This is the floor of a toy car that rears up into a robot; in mm from the rear-axle centre at ground level it carries the wheel gearbox at (±33, −47.5) and (±42, 15), z 26.6, the lift gearbox at (±17, 48) and (±17, 84.5), z 28.9, located at (0, 48) and (0, 69), the tail shell at (±42.5, −54, 50) and (±46, 30, 68), and the feet cover at (±28, 105.6, 36) and (0, 120, 28). Each leg's fork, 47 to 55 out, swings on a 3 mm pin at y 94.5, z 42; a 14.5 x 53 cell with its plug sits below the lift gearbox behind a door locked by an M3 screw at (0, 79), and the floor rises to the stern's edge at y −80, z 36. The battery door hooks into the floor at (±18, 12). A slide switch is screwed on from above at (45, 45.5) and (45, 64.5), z 20, and its knob reaches down through the floor; the holders of two limit switches stand on the floor at (51.2, 103.5) and (−51.2, 85), screwed from below. Leads are clipped at (±51, 72), and the robot's arms fold in as the car's side doors, whose sills shut on stops at x ±55.7, y 112 to 117. The caster pushes up with 7 N at y 141, a child who holds the body twists the lift gearbox on its seats with 1.3 N m, and 100,000 are needed a year.

Everything locates on this piece, so it is one ABS moulding: floor, bosses and hinge lugs come out of one mould and need no alignment. The floor is 2 mm thick and parts on its underside. Hollow posts take the tail's and feet's screws from below; solid bosses with 2.1 mm pilots take the gearboxes from above.

The cell lies in a box open downward, 60 x 55 mm inside. Its roof also carries the rear feet and both locating pegs of the lift gearbox. Ribs 54.2 mm apart hold the 53 mm cell endways.

The caster's 7 N arrives through the three feet screws, far ahead of the box. A flat floor would bend there, so ribs 1.8 mm thick and 15 mm high tie those screws to each other, to the box and to the front gearbox bosses.

Each leg fork runs between two lugs with 0.5 mm to spare on either side. The pin is held at both ends, in 2.95 mm holes formed by side cores. A finned ramp closes the stern.

The part in FreeCAD (millimetres):

```python
"""Chassis."""

import math
import FreeCAD as App
import Part
from FreeCAD import Vector

DRAFT = 1.0
PIN_GRIP = 2.95
SCREW_PILOT = 2.1
SCREW_CLEAR = 3.0
SCREW_WELL = 5.8
BOSS_D, PILOT_DEEP, SEAT = 5.6, 7.5, 2.0  # screw boss, depth of its pilot, plastic under the head
TYRE_R = 28.0
AXLE = (0.0, TYRE_R)
ANKLE = (94.5, 42.0)
BAR_L = 66.0


def spot(axis, u, v, h):
    """The point at h along an axis; (u, v) are the other two coordinates in x, y, z order."""
    return Vector(*{"x": (h, u, v), "y": (u, h, v), "z": (u, v, h)}[axis])


def polar(centre, radius, angle):
    return (centre[0] + radius * math.cos(math.radians(angle)), centre[1] + radius * math.sin(math.radians(angle)))


def heading(a, b):
    return math.degrees(math.atan2(b[1] - a[1], b[0] - a[0]))


def lean(length, draft=DRAFT):
    return abs(length) * math.tan(math.radians(draft))


def rect(u0, u1, v0, v1):
    return [(u0, v0), (u1, v0), (u1, v1), (u0, v1)]


def whole(half):
    """A symmetric outline from its right half."""
    return list(half) + [(-u, v) for u, v in reversed(half) if u]


def inset(points, by, closed=True):
    """A polygon moved inward; an open line moved to its right."""
    count = len(points)
    turn = 1 if closed and sum(a[0] * b[1] - b[0] * a[1] for a, b in zip(points, points[1:] + points[:1])) > 0 else -1
    normals = [polar((0, 0), 1, heading(points[i], points[(i + 1) % count]) + 90 * turn) for i in range(count)]
    out = []
    for i, (u, v) in enumerate(points):
        m = normals[i - 1] if closed or i else normals[0]
        n = normals[i] if closed or i < count - 1 else normals[i - 1]
        k = by / (1 + m[0] * n[0] + m[1] * n[1])
        out.append((u + k * (m[0] + n[0]), v + k * (m[1] + n[1])))
    return out


def strip(line, width):
    return inset(line, width / 2, closed=False) + inset(line, -width / 2, closed=False)[::-1]


def closed_by(faces):
    solid = Part.Solid(Part.Shell(faces))
    if solid.Volume < 0:
        solid.reverse()
    return solid


def facet(loop):
    return Part.Face(Part.makePolygon(loop + [loop[0]]))


def facets(loops):
    return closed_by([facet(loop) for loop in loops])


def prism(axis, outline, a, b, draft=DRAFT, grow=0.0):
    """An outline drawn at a and extruded to b, leaning in by the draft."""
    low = [spot(axis, *p, a) for p in inset(outline, -grow)]
    high = [spot(axis, *p, b) for p in inset(outline, lean(b - a, draft) - grow)]
    return facets([low, high, *([low[i - 1], low[i], high[i], high[i - 1]] for i in range(len(low)))])


def block(x0, x1, y0, y1, z0, z1):
    return Part.makeBox(x1 - x0, y1 - y0, z1 - z0, Vector(x0, y0, z0))


def peg(axis, at, d, a, b, draft=DRAFT):
    """A round boss or hole, d across at a, tapering toward b."""
    base, way = spot(axis, *at, a), spot(axis, 0, 0, math.copysign(1, b - a))
    if not draft:
        return Part.makeCylinder(d / 2, abs(b - a), base, way)
    return Part.makeCone(d / 2, d / 2 - lean(b - a, draft), abs(b - a), base, way)


def bore(axis, at, d, a, b):
    return peg(axis, at, d, a, b, 0)


def lobes(axis, circles, a, b, draft=DRAFT, grow=0.0):
    """The belt line round circles (u, v, radius), listed anticlockwise, extruded from a to b with draft."""
    ways = [heading(p, q) - math.degrees(math.acos((p[2] - q[2]) / math.dist(p[:2], q[:2]))) for p, q in zip(circles, circles[1:] + circles[:1])]
    low, high, sides = [], [], []
    for i, c in enumerate(circles):
        after = circles[(i + 1) % len(circles)]
        start, turn = ways[i - 1], (ways[i] - ways[i - 1]) % 360
        ends = []
        for edges, h, more in ((low, a, grow), (high, b, grow - lean(b - a, draft))):
            p, m, q = [spot(axis, *polar(c, c[2] + more, start + turn * k), h) for k in (0, 0.5, 1)]
            r = spot(axis, *polar(after, after[2] + more, start + turn), h)
            edges += [Part.Arc(p, m, q).toShape(), Part.makeLine(q, r)]
            ends.append((p, q, r))
        (p0, q0, r0), (p1, q1, r1) = ends
        sides.append(Part.makeLine(p0, p1).revolve(spot(axis, *c[:2], 0), spot(axis, 0, 0, 1), turn))
        sides.append(facet([q0, r0, r1, q1]))
    return closed_by([Part.Face(Part.Wire(low)), Part.Face(Part.Wire(high)), *sides])


def across(points):
    """Points and their mirror images in x."""
    return list(points) + [(-p[0], *p[1:]) for p in points if p[0]]


def both(*solids):
    """Features of the right side, and their mirror images on the left."""
    return [*solids, *(s.mirror(Vector(0, 0, 0), Vector(1, 0, 0)) for s in solids)]


def screw_post(axis, at, root, tip, deep=PILOT_DEEP):
    """A boss from root to tip, and the pilot hole in its tip."""
    way = math.copysign(1, tip - root)
    return peg(axis, at, BOSS_D + 2 * lean(tip - root), root, tip), peg(axis, at, SCREW_PILOT, tip + way * 0.2, tip - way * deep, 0.6)


def plug_window(axis, at, size, a, b):
    """An opening that a lead's plug passes."""
    return prism(axis, rect(at[0] - size[0] / 2, at[0] + size[0] / 2, at[1] - size[1] / 2, at[1] + size[1] / 2), a, b)


def rib(axis, u0, u1, v0, v1, a, b):
    return prism(axis, rect(u0, u1, v0, v1), a, b, 0.6)


def lug(x0, x1, at, radius, root):
    """An upright hinge lug between x0 and x1, round about the pin at (y, z), standing on the level root."""
    way = math.copysign(1, at[1] - root)
    wide = lean(at[1] - root, 0.6)
    upright = rib("z", x0 - wide, x1 + wide, at[0] - 30, at[0] + 30, root, at[1] + way * (radius + 1))
    return upright.common(lobes("x", [(*at, radius), (at[0], root - way * 10, radius + 0.06 * (abs(at[1] - root) + 10))], x0 - 1, x1 + 1, 0))


def screw_well(axis, at, mouth, face):
    """A hollow post from its open mouth to the face that it holds, and the well and hole for the screw."""
    way = math.copysign(1, face - mouth)
    wide = SCREW_WELL + 2 * lean(face - mouth)
    return peg(axis, at, wide + 2.8, mouth, face), [peg(axis, at, wide, mouth - way * 0.1, face - way * SEAT), bore(axis, at, SCREW_CLEAR, mouth, face + way * 0.1)]


def flat(groups):
    return [item for group in groups for item in group]


STERN_PLAN = [(0, -80), (24, -79.5), (48, -76), (95, -65)]
STERN_LIP = [(0, 39), (22, 39), (28, 43), (46, 45), (54, 41), (66, 40), (69, 12)]  # (x, z) of the stern's lower edge
TAIL_SCREWS = across([(42.5, -54.0, 50.0), (46.0, 30.0, 68.0)])  # (x, y, z of the joint)
HINGE_R = 4.5
HOUSING_X = 119.0
SILL_X = HOUSING_X + 3  # inner edge of a side door's sill while the robot's arm is spread; shut, it lies BAR_L further in
BOX_SCREWS, BOX_EAR = across([(33.0, -47.5), (42.0, 15.0)]), 1.4
CASE_FEET = (48.0, 84.5)
CASE_FOOT_X = 17.0
CASE_PAD = 0.3
CASE_PILOTS = (48.0, 69.0)
PILOT_D = 3.0
FLOOR_Z = (10.5, 12.5)
FLOOR_PLAN = [(0, -38), (54, -38), (54, 32.5), (78.2, 32.5), (78.2, 111), (56, 111), (56, 117.5), (48.5, 117.5), (46.5, 111), (46.5, 98.5), (39, 98.5), (37, 114), (7, 125.4), (0, 125.4)]
DIFFUSER = [(-36.5, 10.5), (-38.5, 10.5), (-70, 35.3), (-90, 35.3), (-90, 37.3), (-69.3, 37.3), (-37.8, 12.5), (-36.5, 12.5)]  # (y, z) of the ramp
DIFFUSER_PLAN = [(0, -36), (71, -36), (67, -69.5), (48, -76.5), (24, -80), (0, -80.5)]
DIFFUSER_FINS = [(13, 15, -76), (21.5, 23, -76), (34.5, 24, -75), (50, 26.5, -73)]  # x, z of the tip, y of the tip
WELL_X, WELL_Y, WELL_TOP = 30.0, (17.0, 72.0), 28.6  # battery well
CELL_D = 14.5
CELL_Y = 27.0
CELL_ROOM = 54.2
WELL_WIRE_HOLE = (25.0, 55.0)
WELL_WINDOW = (7.0, 10.0)
DOOR_SCREW, DOOR_HOOK_X, DOOR_T, DOOR_SLIDE = (0.0, 79.0), (14.0, 22.0), 1.8, 2.1
CAPTIVE_NECK = 6.5
RETAINER_D = 6.0
INSERT_L = 4.0
INSERT_Z = FLOOR_Z[0] - DOOR_T + CAPTIVE_NECK
POWER_AT, POWER_Z, POWER_HOLES = (45.0, 55.0), 20.0, 19.0  # slide switch
ANKLE_LUGS = [(43.5, 46.5), (55.5, 58.5)]
SWITCH_X = 51.2
CAR_SWITCH_Y = 103.5
ROBOT_SWITCH_Y = 85.0
SWITCH_PLACES = [(SWITCH_X, CAR_SWITCH_Y), (-SWITCH_X, ROBOT_SWITCH_Y)]
CLIP_X, CLIP_Y, CLIP_FLOOR = 51.0, 71.0, 21.7  # the slot that grips the ankle's leads
FEET_SCREWS = across([(28.0, 105.6, 36.0)]) + [(0.0, 120.0, 28.0)]  # a triangle
NOSE_RIB_T, NOSE_RIB_TOP = 1.8, 27.5  # deep ribs carry the caster's load from the feet back to the lift gearbox and the battery well
SILL_STOP = [(49.5, 115.2), (53.6, 115.2), (53.6, 112), (SILL_X - BAR_L - 0.3, 112), (SILL_X - BAR_L - 0.3, 117), (49.5, 117)]  # the tail of each side door shuts on it


def ankle_hole():
    return bore("x", ANKLE, PIN_GRIP, ANKLE_LUGS[0][0] - 1, ANKLE_LUGS[1][1] + 1)


low, top = FLOOR_Z
y0, y1 = WELL_Y
ramp = prism("x", DIFFUSER, -75, 75, 0)
under = prism("x", [(-30, 0), (-30, 11), (-38, 11), (-69.5, 36), (-95, 36), (-95, 0)], -75, 75, 0)
above = prism("x", [(-30, 90), (-30, 11), (-38, 11), (-69.5, 36), (-95, 36), (-95, 90)], -75, 75, 0)
fins = [prism("x", [(-40, z), (y, z), (y - 2, 37), (-40, 37)], 0, 60, 0).common(rib("z", x - 1.1, x + 1.1, -85, -30, 37, z - 1)) for x, z, y in DIFFUSER_FINS]
a, b, c, d, e, f, g, h = [Vector(*p) for p in across([(2.2, -79, 36.5), (2.2, -45, 36.5), (1.4, -75, 21), (1.4, -48, 19)])]
pod = facets([[a, b, f, e], [c, d, h, g], [a, c, g, e], [b, d, h, f], [a, b, d], [a, d, c], [e, f, h], [e, h, g]])
plan = whole(STERN_PLAN + [(95, 200)])
lip = prism("z", plan, 36, 46, 1, -2.4).cut(prism("z", plan, 47, 35, 1, -4.2))
lip = lip.common(prism("y", whole([(x, z - 0.3) for x, z in STERN_LIP[:-1]] + [(66, 36.5), (0, 36.5)]), -95, -55, 0))
wells, well_holes = zip(*(screw_well("z", (x, y), low, z) for x, y, z in TAIL_SCREWS + FEET_SCREWS))
posts, pilots = zip(*[screw_post("z", at, low + 0.5, AXLE[1] - BOX_EAR, 8) for at in BOX_SCREWS], *[screw_post("z", (x, CASE_FEET[1]), low + 0.5, WELL_TOP + CASE_PAD, 8) for x in (CASE_FOOT_X, -CASE_FOOT_X)],
                    *[screw_post("z", (POWER_AT[0], POWER_AT[1] + way * POWER_HOLES / 2), low + 0.5, POWER_Z, 8) for way in (1, -1)])
case_feet, beside = across([(CASE_FOOT_X, CASE_FEET[0])]), CELL_D / 2 + 0.3
side, middle = FEET_SCREWS[0][:2], FEET_SCREWS[2][:2]
brace = (CASE_FOOT_X, CASE_FEET[1])
lines = [[(side[0], y1 + 1), side], [side, middle], [(CASE_FOOT_X, y1 + 1), brace], [brace, middle], [brace, (side[0], brace[1])]]
lines += [[(-x, y) for x, y in line] for line in lines] + [across([side])]
nose_ribs = [prism("z", strip(line, NOSE_RIB_T), top - 0.5, NOSE_RIB_TOP, 0.6) for line in lines]
slid = (DOOR_SCREW[0], DOOR_SCREW[1] + DOOR_SLIDE)
screw_room = [(*DOOR_SCREW, RETAINER_D / 2 + 0.3), (*slid, RETAINER_D / 2 + 0.3)]
seats = [rib("z", x - 2.4, x + 2.4, y + way * 3.8 - 0.7, y + way * 3.8 + 0.7, top - 0.5, top + 2) for x, y in SWITCH_PLACES for way in (1, -1)]
clip = rib("z", CLIP_X - 4.5, CLIP_X + 4.5, CLIP_Y - 0.1, CLIP_Y + 1.7, top - 0.5, 28).cut(prism("z", rect(CLIP_X - 1.05, CLIP_X + 1.05, 60, 80), CLIP_FLOOR, 29, -0.6))

well = prism("z", rect(-WELL_X, WELL_X, y0, y1), low - 0.1, WELL_TOP - 1.8)
well = well.cut([peg("z", at, BOSS_D, WELL_TOP, WELL_TOP - 7.5) for at in case_feet])
well = well.cut([rib("z", -12, 12, CELL_Y + beside, CELL_Y + beside + 1.4, WELL_TOP, low + 3), *both(rib("z", 10.6, 12, y0 - 1, CELL_Y - beside, WELL_TOP, low + 3))])
well = well.cut(both(rib("z", CELL_ROOM / 2, WELL_X + 1, CELL_Y - 0.7, CELL_Y + 0.7, WELL_TOP, low + 3))).removeSplitter()

chassis = prism("z", whole(FLOOR_PLAN), low, top, 0)
chassis = chassis.multiFuse([ramp.common(prism("z", whole(DIFFUSER_PLAN), 5, 40, 0)), lip, *(fin.common(under) for fin in [*both(*fins), pod])]).removeSplitter()
chassis = chassis.multiFuse([prism("z", rect(-WELL_X - 1.8, WELL_X + 1.8, y0 - 1.8, y1 + 1.8), low + 0.1, WELL_TOP), *(post.common(above) if post.CenterOfMass.y < -40 else post for post in wells + posts)]).removeSplitter()
chassis = chassis.multiFuse([*both(*(lug(*x, ANKLE, HINGE_R + 0.5, top - 0.5) for x in ANKLE_LUGS)), *seats, *both(clip, prism("z", SILL_STOP, top - 0.5, 25, 0.6))]).removeSplitter()
chassis = chassis.multiFuse([lobes("z", screw_room, low + 0.1, INSERT_Z + 1.6, 1, 1.6), peg("z", DOOR_SCREW, 8, INSERT_Z, INSERT_Z + INSERT_L + 3), *nose_ribs]).removeSplitter()
chassis = chassis.multiFuse(both(rib("z", 35, 36.6, 20, 96, top - 0.5, 19), *(rib("z", 36, 62, y, y + 1.6, top - 0.5, 17) for y in (38, 71)))).removeSplitter()
chassis = chassis.cut([well, *flat(well_holes), *pilots, *both(ankle_hole()), lobes("z", screw_room, low - 0.1, INSERT_Z), bore("z", DOOR_SCREW, 4, low, INSERT_Z + INSERT_L + 1.2), plug_window("z", WELL_WIRE_HOLE, WELL_WINDOW, 25, 30), *(bore("z", at, SCREW_CLEAR, 9, 13) for at in SWITCH_PLACES)]).removeSplitter()
chassis = chassis.multiFuse([*(bore("z", at, BOSS_D, WELL_TOP - 1, WELL_TOP + CASE_PAD) for at in case_feet), *(peg("z", (0, y), PILOT_D + 0.1, WELL_TOP - 0.5, WELL_TOP + 2, 4) for y in CASE_PILOTS)]).removeSplitter()
chassis = chassis.cut([peg("z", at, SCREW_PILOT, WELL_TOP + 0.5, WELL_TOP - 8, 0.6) for at in case_feet])
chassis = chassis.cut([*both(block(DOOR_HOOK_X[0] - 0.3, DOOR_HOOK_X[1] + 0.3, 9.8, 14.2, 9, 14)), block(POWER_AT[0] - 2.4, POWER_AT[0] + 2.4, POWER_AT[1] - 4.5, POWER_AT[1] + 4.5, 9, 14)])

result = chassis.removeSplitter()
Part.show(result)
```
